- Carries a turbo pump's overhung rotor at 27,000 rpm and 0.2 N m, and brings oil to the upper bearing.
- Heights are from the motor magnet's upper end. Magnet: bore 22, from -40 to 0.
- Bearings: 12 x 28 x 8 from -76 to -68, and 15 x 32 x 9 from 155 to 164.
- An oil cone clamps the lower bearing from below: pilot bore 11, 7 deep, then M10 x 1. It pumps oil up the axis.
- Oil slinger: bore 15.05, from 164 to 175, jets at 166.
- Aluminium rotor hub: from 175 to 195, bore 14 at its foot, narrowing upward at 1:12, up to 90 °C. A 4 mm washer and an M12 x 1 nut press it down.
- Two speed magnets, 4 x 2, opposite each other at 47.
- Housing: bore 30 from 54 to 140, then an oil gutter up to 150, then 27.2.
- No oil may reach the rotor's top, which is in high vacuum.
- 120 a year.

From the magnet to just under the upper bearing the shaft is 28 mm thick, which leaves 1 mm to the housing's bore. Stiffness goes with the fourth power of diameter, so this length is (28/15)⁴ = 12 times as stiff as one of 15 mm. The thick part ends at height 146, inside the gutter's range, and its edge throws the upper bearing's oil into the gutter.

The rotor sits on a 1:12 taper. The nut draws it 0.6 mm along, which makes it 0.6/12 = 0.05 mm tight. At 90 °C the aluminium outgrows the steel by only about 0.01 mm, so 0.04 mm of grip is left for the rotor's growth at speed.

A 4 mm bore carries oil up to a 2 mm cross hole at the slinger's jets. It stops at height 168, below the rotor, so the upper end is solid and gives oil no way into the vacuum.

The seats end 0.5 mm inside the lower bearing and 1 mm inside the hub, so cone and nut clamp those parts and not the shaft.

It is turned from 42CrMo4, hardened to 32 HRC, ground on its seats and balanced.

CAD program (OpenSCAD, mm):

```openscad
// Turbo shaft.

$fn = 96;

eps = 0.01;

BEARING_FIT = 0.01;
RUN = 0.05;
SLIP = 0.1;
RELIEF_DEPTH = 0.75;  // of the pitch
RELIEF_WIDTH = 2;     // of the pitch

// Bearings: bore, outside, width
// Tubes: outside, bore, length
// Threads: d, pitch, length
SPEED_MAGNET = [4, 0, 2];
COLUMN_H = 164;
UPPER_BEARING = [15, 32, 9];  // 6002
LOWER_BEARING = [12, 28, 8];  // 6001
UPPER_BEARING_Z = COLUMN_H - UPPER_BEARING[2];
LOWER_BEARING_Z = -76;
MAGNET = [30, 22, 40];
SPEED_MAGNET_Z = 47;
SHAFT_D = 28;
OIL_BORE = 4;
OIL_HOLE_D = 2;
OIL_HOLE_Z = 2;
SLINGER = [20, 15.05, 11];
CONE_THREAD = [10, 1, 11];
CONE_PILOT = [11, 0, 7];
ROTOR_Z = COLUMN_H + SLINGER[2];
OIL_BORE_END = COLUMN_H + OIL_HOLE_Z + OIL_HOLE_D;
ROTOR_WEB = 20;
ROTOR_BORE = 14;
ROTOR_THREAD = [12, 1, 17];
ROTOR_TAPER = 1 / 12;
ROTOR_DRIVE_UP = 0.6;  // the nut draws the cold rotor this far up the taper, which makes it 0.05 tight
SHAFT_FOOT = LOWER_BEARING_Z + 0.5;
SHAFT_NECK = ROTOR_Z + ROTOR_WEB - 1;
CONE_STUD_Z = SHAFT_FOOT - CONE_PILOT[2];
ROTOR_SEAT = [for (z = [ROTOR_Z - 1, SHAFT_NECK])
    [(ROTOR_BORE - (z - ROTOR_Z - ROTOR_DRIVE_UP) * ROTOR_TAPER) / 2, z]];

function reverse(points) = [for (i = [len(points) - 1 : -1 : 0]) points[i]];

// The profile of an outside thread, from the relief at its shoulder to the chamfer at its tip.
function stud(thread, shoulder, way) =
    let (r = thread[0] / 2,
         step = RELIEF_DEPTH * thread[1],
         relief = RELIEF_WIDTH * thread[1],
         length = thread[2])
    [for (p = [[r - step, 0], [r - step, relief], [r, relief + step],
               [r, length - step], [r - step, length]])
        [p[0], shoulder + way * p[1]]];

// The profile of a ground seat, from the wheel's run-out at its shoulder to the lead-in at its end.
function journal(d, shoulder, end) =
    let (r = d / 2, way = sign(end - shoulder))
    [[r - 0.2, shoulder], [r - 0.2, shoulder + way * 1.5], [r, shoulder + way * 2],
     [r, end - way], [r - 0.25, end]];

// The fillet between a neck of radius x and a shoulder at z, from the neck to the shoulder;
// the neck runs up (way = 1) or down (way = -1) from the shoulder.
function neck_fillet(x, z, r, way) =
    [for (a = [0 : 5 : 90]) [x + r * (1 - cos(a)), z + way * r * (1 - sin(a))]];

// Turns a cutter to look outward from the axis at this angle.
module radial(angle, z = 0) {
    translate([0, 0, z]) rotate([0, 90, angle]) children();
}

module drill(d, z0, z1) {
    translate([0, 0, z0]) cylinder(d = d, h = z1 - z0);
}

pilot = journal(CONE_PILOT[0] - BEARING_FIT, SHAFT_FOOT, CONE_STUD_Z);
lower = journal(LOWER_BEARING[0] + BEARING_FIT, LOWER_BEARING_Z + LOWER_BEARING[2], SHAFT_FOOT);
magnet_end = -MAGNET[2] - 10;
magnet = journal(MAGNET[1] - RUN, 0, magnet_end);
upper = journal(UPPER_BEARING[0] + BEARING_FIT, UPPER_BEARING_Z, ROTOR_Z - 1);

foot = CONE_STUD_Z - CONE_THREAD[2];
low = LOWER_BEARING[0] / 2 + 2;
high = UPPER_BEARING[0] / 2 + 2;

difference() {
    rotate_extrude()
        polygon(concat(
            [[0, foot]],
            reverse(stud(CONE_THREAD, CONE_STUD_Z, -1)),
            reverse(pilot),
            reverse(lower),
            [[low, lower[0][1]]],
            neck_fillet(low, magnet_end, 1, -1),
            reverse(magnet),
            [[SHAFT_D / 2, 0], [SHAFT_D / 2, UPPER_BEARING_Z - 9]],
            reverse(neck_fillet(high, UPPER_BEARING_Z - 9, 2, 1)),
            [[high, UPPER_BEARING_Z]],
            upper,
            ROTOR_SEAT,
            stud(ROTOR_THREAD, SHAFT_NECK, 1),
            [[0, SHAFT_NECK + ROTOR_THREAD[2]]]
        ));

    drill(OIL_BORE, foot - eps, OIL_BORE_END);
    radial(0, COLUMN_H + OIL_HOLE_Z)
        drill(OIL_HOLE_D, -SHAFT_D, SHAFT_D);
    for (angle = [0, 180])
        radial(angle, SPEED_MAGNET_Z)
            drill(SPEED_MAGNET[0] + SLIP, SHAFT_D / 2 - SPEED_MAGNET[2] - 0.2, SHAFT_D);
}
```
